A hand-tilted toy camera, 20.6 x 11 mm in front view, needs a lid for its rear opening that also fixes the camera module at the right depth. Taking the centre of the housing's rear rim as datum, the opening is 18.4 x 8.8 mm inside 1.1 mm ABS walls, whose outer corners have a radius of 1.8 mm, the 8 x 8 mm back of the module lies 3.8 mm in front of the rim, and a flat cable 7 mm wide and 0.2 mm thick leaves the module 3.8 mm below the centre and must pass out to the rear. The aircraft's body leaves about 6 mm behind the rim when the camera is level; the lid carries only the module's 0.6 g and light knocks, and the yearly need is 300,000.

Almost no load acts here, so position is the task. I make the lid an ABS plate 1.1 mm thick with the outline of the rim, moulded with all its ribs on one side so that the tool simply opens and shuts.

Two ribs stand 3.8 mm forward from the plate and meet the module's back, one on each side of its middle. The module is stuck to them before the lid goes on, so lid and module enter the housing as one piece, and the ribs set the depth.

Lips 1.5 mm deep along the sides, top and bottom centre the lid in the opening with 0.12 mm of play. They stop short of the corners, and those at top and bottom are interrupted in the middle. ABS can be cemented at the rim, which needs no screws in so small a part.

A notch 7.6 mm wide in the lower edge lets the flat cable out. It gives the cable 0.3 mm on each side.

The part in CadQuery (millimetres):

```python
"""Camera back. Origin on the camera's tilt axis, 4.6 mm in front of the centre of the housing's rear rim; y to the rear, z up."""

import math
import cadquery as cq

RIB = 1.2
CAMERA_WALL = 1.1
PIN_DRAFT = 0.6
CAMERA_WIDTH = 20.6
CAMERA_HEIGHT = 11
CAMERA_RIM = 4.6
CAMERA_CORNER = 1.8
SENSOR_BACK = 0.8
FLEX_WIDTH = 7


def tan(degrees):
    return math.tan(math.radians(degrees))


def rib(x0, x1, y0, y1, root, tip):
    """A drafted rib that has these sizes at its tip."""
    spread = 2 * (tip - root) * tan(PIN_DRAFT)
    return (
        cq.Workplane("XZ")
        .workplane(offset=root)
        .center((x0 + x1) / 2, (y0 + y1) / 2)
        .rect(x1 - x0 + spread, y1 - y0 + spread)
        .extrude(tip - root, taper=PIN_DRAFT)
    )


rim = cq.Workplane("XZ", origin=(0, CAMERA_RIM, 0))
x, z = CAMERA_WIDTH / 2 - CAMERA_WALL - 0.12, CAMERA_HEIGHT / 2 - CAMERA_WALL - 0.12

back = rim.rect(CAMERA_WIDTH, CAMERA_HEIGHT).extrude(-CAMERA_WALL).edges("|Y").fillet(CAMERA_CORNER)

sides = rim.rarray(2 * x - RIB, 1, 2, 1).rect(RIB, 2 * (z - 0.8)).extrude(1.5)
ends = (
    rim.rarray(4.6 + x - RIB - 1, 2 * z - RIB, 2, 2)
    .rect(x - RIB - 1 - 4.6, RIB)
    .extrude(1.5)
)
back = back.union(sides).union(ends)

sensor_rib = rib(2, 2 + RIB, -2.5, 2.5, -CAMERA_RIM - 0.3, -SENSOR_BACK)
back = back.union(sensor_rib).union(sensor_rib.mirror("YZ"))

flex = cq.Workplane("XY", origin=(0, CAMERA_RIM - 1, -CAMERA_HEIGHT)).box(
    FLEX_WIDTH + 0.6, 3, CAMERA_HEIGHT - z + 1, centered=(True, False, False)
)
back = back.cut(flex)

result = back
```
